Pedal reflectors must send a headlamp's beam back to the driver. Design the amber optical part, 600,000 a year, two for each pedal.

Zero is the plane where it meets its black ABS holder, plus outward. The holder is a flat plate, 46.5 x 11 mm, with a raised pad of 44.3 x 8.3 mm, 0.3 mm high. The pad is in line with the middle of the seat; the plate reaches 1.35 mm beyond it at one end and 0.85 mm at the other. The joint between them must be watertight, as the optics work only with dry air behind them. The seat in the pedal's side is 47.3 x 11.3 mm. The pedal's edges stand 4.4 mm outward of zero, and the lens must stay at least 1 mm behind them. The pedal may be either way up. Rain, mud and sunlight reach the outer face, which gets wiped clean.

Acrylic is clear, stands sunlight and can be welded to the holder, so the lens is moulded in amber acrylic. The outer face is smooth and easy to wipe; the light is turned back by prisms behind it.

Each prism is the corner of a cube, three faces square to each other, which returns light toward its source. There are five rows of 45, with neighbours turned half round, so the lens works alike either way up. The prisms are 1.8 mm along the edge and 0.73 mm deep, and clear the holder's pad by about 0.27 mm. They open along the pull, so a polished insert in the core can form them.

The lens is 47 x 11 mm. A rim 1.2 mm wide surrounds the prisms, fits round the pad and is welded to the plate by ultrasound. With a flat underside on the flat plate, the weld couldn't be relied on to be watertight, so the rim has a pointed ridge all round that melts first. The ridge is 0.3 mm high and 0.35 mm wide, with its middle 0.35 mm from the rim's inner edge, so that it also lands on the plate's short end, where only 0.7 mm of the rim bears. Until it melts, it holds the rim level with the pad's top, so the welding nest must centre the lens within 0.15 mm for the rim to sink round the pad. Once welded, the face is 2.4 mm above the plate and lies 2 mm behind the pedal's edges.

The model, in CadQuery:

```python
"""Lens."""

from math import sqrt
import cadquery as cq

DRAFT = 1
LENS_L = 47
LENS_W = 11
LENS_H = 2.4
LENS_FACE = 1.1
LENS_RIM, PRISM, PRISM_LAND = 1.2, 1.9, 0.1
RIDGE_W, RIDGE_H, RIDGE_IN = 0.35, 0.3, 0.35  # its middle is RIDGE_IN from the rim's inner edge

room_l, room_w, roof = LENS_L - 2 * LENS_RIM, LENS_W - 2 * LENS_RIM, LENS_H - LENS_FACE
edge = PRISM - PRISM_LAND

# a cube's corner: three faces square to each other
a, b, c = [
    (-edge / 2, -edge / sqrt(12), 0),
    (edge / 2, -edge / sqrt(12), 0),
    (0, edge / sqrt(3), 0),
]
tip = (0, 0, -edge / sqrt(6))
prism = cq.Solid.makeSolid(
    cq.Shell.makeShell(
        [
            cq.Face.makeFromWires(cq.Wire.makePolygon([cq.Vector(*p) for p in corners], close=True))
            for corners in [(a, b, c), (b, a, tip), (c, b, tip), (a, c, tip)]
        ]
    )
)

row_w = PRISM * sqrt(3) / 2
rows, columns = int(room_w / row_w), int(room_l / PRISM) - 1
prisms = (
    cq.Workplane("XY")
    .pushPoints(
        [
            cq.Location(
                cq.Vector(i * PRISM / 2, (j - (rows - 1) / 2 + (1 if (i + j) % 2 else -1) / 6) * row_w, roof),
                cq.Vector(0, 0, 1),
                180 * ((i + j) % 2),
            )
            for i in range(-columns, columns + 1)
            for j in range(rows)
        ]
    )
    .eachpoint(lambda loc: prism.moved(loc))
)

# a pointed ridge all round the rim's underside, which melts in the weld
inner, crest, outer = [
    [cq.Vector(sx * (room_l / 2 + out), sy * (room_w / 2 + out), z) for sx, sy in [(1, 1), (-1, 1), (-1, -1), (1, -1)]]
    for out, z in [(RIDGE_IN - RIDGE_W / 2, 0), (RIDGE_IN, -RIDGE_H), (RIDGE_IN + RIDGE_W / 2, 0)]
]
ridge = cq.Solid.makeSolid(
    cq.Shell.makeShell(
        [
            cq.Face.makeFromWires(cq.Wire.makePolygon([p[i - 1], p[i], q[i], q[i - 1]], close=True))
            for p, q in [(inner, crest), (crest, outer), (outer, inner)]
            for i in range(4)
        ]
    )
)

room = cq.Workplane("XY").rect(room_l, room_w).extrude(roof, taper=DRAFT)
lens = (
    cq.Workplane("XY")
    .rect(LENS_L, LENS_W)
    .extrude(LENS_H, taper=DRAFT)
    .cut(room)
    .union(prisms)
    .union(ridge)
)

result = lens
```
